- Closes the back of a walking robot's shoe, round the ankle's rear support.
- Datum: the floor under the ankle; y runs back, z up.
- Foot plate: top at z = 12, with two screw holes from below at x = ±12, y = 54. The 2.9 mm tapping screws reach z = 18.5.
- Rubber sole: its upper rim lies at z = 20, is 97 mm across at its widest and ends at y = 77.
- Ankle support: 46 mm wide, back face at y = 45.5, top at z = 70.
- The moving ankle needs the space in front of y = 37 above z = 42; the lower leg passes over z = 89.5 when it is laid fully back. The ankle also tilts the foot up to 35° to either side, about an axis along y at x = 0, z = 47; the leg laid back then stays 42.5 mm from that axis at y = 40.
- The front cover ends at y = 2 at the rim.
- Knocks and scuffs indoors; it must come off with a screwdriver.
- 200 a year.

Scuffs make this a wear part, so it is one small shell on two screws. It is sintered in PA12 and painted; 200 a year would not carry a mould for a double-curved shape with tall posts inside.

The wall is 2 mm. The skin starts on the sole's rim at z = 20, 1 mm inside it, so the rubber meets a wall first. It rises to 85.6. A roof at 88.6 would pass under the lower leg only as long as the foot is level. With the foot tilted about 27° and the leg laid fully back, it would hit: its side edges would lie 44 mm from the tilt axis and the leg only 42.5, an overlap of 1.5 mm. So the roof and its side edges sit 3 mm lower. The edges now lie at most 41.6 mm from the axis, which clears the leg by 0.9 mm.

Seen from the side it is an L. Behind about y = 38 it stands full height. In front of that only a low wing on each side runs forward, below about z = 42, which leaves the ankle its space.

Two 7.4 mm posts reach from the foot plate up to the roof and carry the shell. They stand 4.8 mm behind the ankle support. Their 2.3 mm pilot holes are 8 mm deep, which gives the screws 6.5 mm of thread and some room at the tip.

CAD program (build123d, mm):

```python
"""Shoe heel."""

import math
from bisect import bisect
from functools import cache
from itertools import accumulate
from build123d import *
from build123d.topology import SkipClean

TAPPING_PILOT = 2.3
WALL = 2
BOSS_D = 8.4
CUT = Mode.SUBTRACT
KEEP = Mode.INTERSECT
FAR = 1400


def polar(radius, angle, centre=(0, 0)):
    return centre[0] + radius * math.cos(math.radians(angle)), centre[1] + radius * math.sin(math.radians(angle))


def outline(*corners):
    """A polygon of (u, v) or (u, v, corner radius)."""
    face = Face(Wire.make_polygon([(c[0], c[1], 0) for c in corners]))
    for u, v, radius in (c for c in corners if len(c) == 3):
        face = face.fillet_2d(radius, [face.vertices().sort_by_distance((u, v, 0))[0]])
    return face if face.normal_at().Z > 0 else -face


def disc(d, u=0, v=0):
    return Face(Wire.make_circle(d / 2, Plane((u, v, 0))))


def prism(axis, sketch, start=-FAR, end=FAR):
    """A sketch drawn out along an axis. Its (u, v) are (y, z) for "x", (x, z) for "y" and (x, y) for "z"."""
    plane, way = {"x": (Plane.YZ.offset(start), (1, 0, 0)), "y": (Plane.XZ.offset(-start), (0, 1, 0)), "z": (Plane.XY.offset(start), (0, 0, 1))}[axis]
    return Solid.extrude(plane * sketch, Vector(way) * (end - start))


def spun(*profile):
    """A profile of (radius, z) revolved about Z."""
    return Solid.revolve(Plane.XZ * outline(*profile), 360, Axis.Z)


def facing(origin, normal, x_dir=None):
    """A place whose Z is the normal: screws and holes go in against it."""
    return Plane(origin, x_dir=x_dir, z_dir=normal).location


def holes(cutter, places):
    with SkipClean():
        add([place * cutter for place in places], clean=False, mode=CUT)


def plain_hole(d, depth, above=0):
    return spun((0, above), (d / 2, above), (d / 2, -depth), (0, -depth))


SOLE = 6
FOOT_PLATE = 6
SHOE_POSTS = {"toe": [(-22, -108), (22, -108)], "instep": [(-27, -56), (27, -56)], "heel": [(-12, 54), (12, 54)]}
AROUND = 32


def evened(rows, step):
    """Rows at even steps, on curves that pass through the given ones and never overshoot them."""
    rows = sorted((r[0], -r[1], *r[1:]) if len(r) == 5 else r for r in rows)
    steps = [math.hypot(b[0] - a[0], max(abs(v - u) for u, v in zip(a[1:5], b[1:5]))) for a, b in zip(rows, rows[1:])]
    rates = [[(v - u) / h for u, v in zip(a, b)] for a, b, h in zip(rows, rows[1:], steps)]
    slopes = [rates[0], *([2 * p * q / (p + q) if p * q > 0 else 0 for p, q in zip(a, b)] for a, b in zip(rates, rates[1:])), rates[-1]]
    run, count, out = [0, *accumulate(steps)], max(round(sum(steps) / step), 5), []
    for s in (run[-1] * i / count for i in range(count + 1)):
        k = min(bisect(run, s), len(steps)) - 1
        t, h = (s - run[k]) / steps[k], steps[k]
        out.append([(1 + 2 * t) * (1 - t) ** 2 * a + t * (1 - t) ** 2 * h * p + t * t * (3 - 2 * t) * b + t * t * (t - 1) * h * q
                    for a, b, p, q in zip(rows[k], rows[k + 1], slopes[k], slopes[k + 1])])
    return out


def girth(z, x0, x1, y0, y1, n):
    """Points round one row."""
    points = []
    for k in range(AROUND):
        u, v = polar(1, 360 * k / AROUND + 45)
        reach = (abs(u) ** n + abs(v) ** n) ** (-1 / n)
        points.append(Vector((x0 + x1) / 2 + (x1 - x0) / 2 * u * reach, (y0 + y1) / 2 + (y1 - y0) / 2 * v * reach, z))
    return points


def hoop(points):
    way = (8 * (points[1] - points[-1]) - points[2] + points[-2]) / 12
    return Wire([Edge.make_spline([*points, points[0]], [way, way], parameters=list(range(AROUND + 1)), scale=False)])


def inset(rows, wall, shut):
    """The rows of the room inside a wall. It runs out past each end that is not shut."""
    fine = evened(rows, 0.25)
    first, last = fine[0][0] + (wall if shut[0] else -0.6), fine[-1][0] - (wall if shut[1] else -0.6)
    room = []
    for z in (first + (last - first) * (1 - math.cos(math.pi * k / 120)) / 2 for k in range(121)):
        here = min(fine, key=lambda row: abs(row[0] - z))
        near = [(row, math.sqrt(wall ** 2 - (row[0] - z) ** 2)) for row in fine if abs(row[0] - z) < wall] or [(here, wall)]
        room.append((z, *[way * min(way * row[k] - reach for row, reach in near) for k, way in ((1, -1), (2, 1), (3, -1), (4, 1))], here[5]))
    return room


@cache
def body(rows, wall=0, shut=(False, False), step=8):
    """The solid through the rows or, with a wall, the room inside it."""
    return Solid.make_loft([hoop(girth(*row)) for row in evened(inset(rows, wall, shut) if wall else rows, step)])


def post(place, d, length):
    """A cylinder that stands on a place."""
    return place * prism("z", disc(d), 0, length)


def hollow(room, *standing):
    """Takes the room out of the active part, and leaves the bosses and ribs that stand in it."""
    add(room.cut(*standing) if standing else room, mode=CUT)


def pilot_holes(places, depth=8):
    holes(plain_hole(TAPPING_PILOT, depth, 0.5), places)


WELT = 20
# The last three rows keep the roof's side edges clear of the lower leg, laid fully back, when the foot tilts
SHOE_ROWS = ((WELT, 47.5, -163, 76, 3), (30, 48, -163, 76.5, 3), (44, 45, -141, 76, 3.2), (58, 39.5, -108, 74, 3.4), (72, 33, -84, 70, 3.8), (78, 28, -70, 67, 4.4), (83.5, 20, -62, 64, 5), (85.6, 10, -57, 62, 6))


def shoe_upper(name, keep):
    posts = [facing((x, y, SOLE + FOOT_PLATE), (0, 0, 1)) for x, y in SHOE_POSTS[name]]
    add(body(SHOE_ROWS))
    hollow(body(SHOE_ROWS, WALL, (False, True)), *[post(p, BOSS_D - 1, 100) for p in posts])
    add(keep, mode=KEEP)
    add([post(p, BOSS_D - 1, WELT - SOLE - FOOT_PLATE + 1) for p in posts])
    pilot_holes([p * Rot(180, 0, 0) for p in posts])


@cache
def make_shoe_heel():
    with BuildPart() as heel:
        shoe_upper("heel", prism("x", outline((8, 0), (100, 0), (100, 110), (41, 110), (38, 39, 6), (14, 33))))
    return heel.part


result = make_shoe_heel()
```
